Cables climb through the middle of a robot's turning column, past a greased gearbox. We need the fixed tube that keeps the two apart.

Take the underside of the gearbox's fixed carrier as zero, up as plus. The carrier has a bore of 80.08, 16 long, and four M6 threads on a 96 circle, reached from below through a hole of 124. Above it a hollow gear with a bore of 84 spins round the tube. At 209 to 219 a shaft seal for 80 turns with the column, by 180° either way at up to 125°/s. Grease fills everything between carrier and seal.

A plastic liner, 72.15 outside, is pressed in from above, before the tube goes up into the seal; its collar, 78 across with a square edge, rests on the tube's top end at 230. Loads are only the rubbing of cables. 200 a year.

The seal wants a round, hard-wearing track of 80 and the liner wants a bore of about 72, which leaves a wall of 4. I turn the tube from C45, in one piece with its flange. Turning alone doesn't give a hard-wearing track: it leaves about 200 HB and a fine feed spiral, where a shaft seal asks for at least 45 HRC and a ground surface. So I have the outside from 205 to 223, which is 4 more than the seal at each end, induction-hardened to 45 HRC or more, about 1 deep, and plunge-ground to 80 at Ra 0.2 to 0.8. The heat can warp so thin a wall, so the bore is finished after the hardening.

The flange is 110 across and 8 thick. It passes the hole of 124 and takes the four screws from below. Outside, the tube stays at 80 up past the seal, 2 clear of the spinning gear on each side.

Grease could still creep down between tube and carrier. An O-ring of 2 mm cord closes that path, in a groove 3 wide and 1.5 deep at height 8, the middle of the carrier's bore. With 0.04 of clearance the cord is squeezed from 2 to 1.54, or 23%.

The top 4 mm taper by 1.5 on the radius, so that the tube slides into the seal without cutting its lip. That holds for the bare tube only: the liner's collar of 78 overhangs the tube's end of 77 by 0.5 all round, is about as wide as the free lip, and meets it first with a square edge. Before the liner is made, its collar must be changed to carry the tube's taper on, from 76.8 at its foot to 73 at its top. The tube's end then stands out by only 0.1 all round, where a plain collar of 76 would leave a steel step of 0.5 to catch the lip. The bore is 72, which gives the liner 0.15 of interference, and its upper edge is broken for pressing in. The liner's collar doesn't have this change yet, and the model below shows the tube alone.

CAD program (CadQuery, mm):

```python
"""Cable tube."""

import cadquery as cq

J1_FACE = 222  # height of the carrier's underside over the floor; the tube is drawn with that face at zero
LEAD = 1  # lead-in of seats and spigots
CLEAR = {3: 3.4, 4: 4.5, 5: 5.5, 6: 6.6, 8: 9, 10: 11, 12: 13.5, 16: 17.5}
CABLE_TUBE, CABLE_BORE, CABLE_FLANGE, CABLE_PCD, CABLE_TOP, CABLE_CORD, CABLE_GROOVE = 80, 72, 110, 96, 452, 2, 8

CABLE_L, CABLE_FLANGE_T = CABLE_TOP - J1_FACE, 8
CABLE_SECTION = [(CABLE_BORE / 2 + LEAD, -CABLE_FLANGE_T), (CABLE_FLANGE / 2, -CABLE_FLANGE_T), (CABLE_FLANGE / 2, 0), (CABLE_TUBE / 2, 0), (CABLE_TUBE / 2, CABLE_L - 4),
                 (CABLE_TUBE / 2 - 1.5, CABLE_L), (CABLE_BORE / 2 + 0.5, CABLE_L), (CABLE_BORE / 2, CABLE_L - 0.5), (CABLE_BORE / 2, LEAD - CABLE_FLANGE_T)]


def make_cable_tube():
    width, deep = groove(CABLE_CORD)
    # the seal's track, from 205 to 223, is induction-hardened and plunge-ground
    tube = cq.Workplane("XZ").polyline(CABLE_SECTION).close().revolve(360, (0, 0, 0), (0, 1, 0))
    # O-ring in the carrier's bore
    ring = (
        cq.Workplane("XY")
        .workplane(offset=CABLE_GROOVE - width / 2)
        .circle(CABLE_FLANGE / 2)
        .circle(CABLE_TUBE / 2 - deep)
        .extrude(width)
    )
    screws = (
        cq.Workplane("XY")
        .workplane(offset=-CABLE_FLANGE_T - 0.5)
        .polarArray(CABLE_PCD / 2, 45, 360, 4)
        .circle(CLEAR[6] / 2)
        .extrude(CABLE_FLANGE_T + 1.5)
    )
    return tube.cut(ring).cut(screws)


def groove(cord):
    """Width and depth of an O-ring's groove."""
    return {2: (3, 1.5), 3: (4, 2.3)}[cord]


result = make_cable_tube()
```
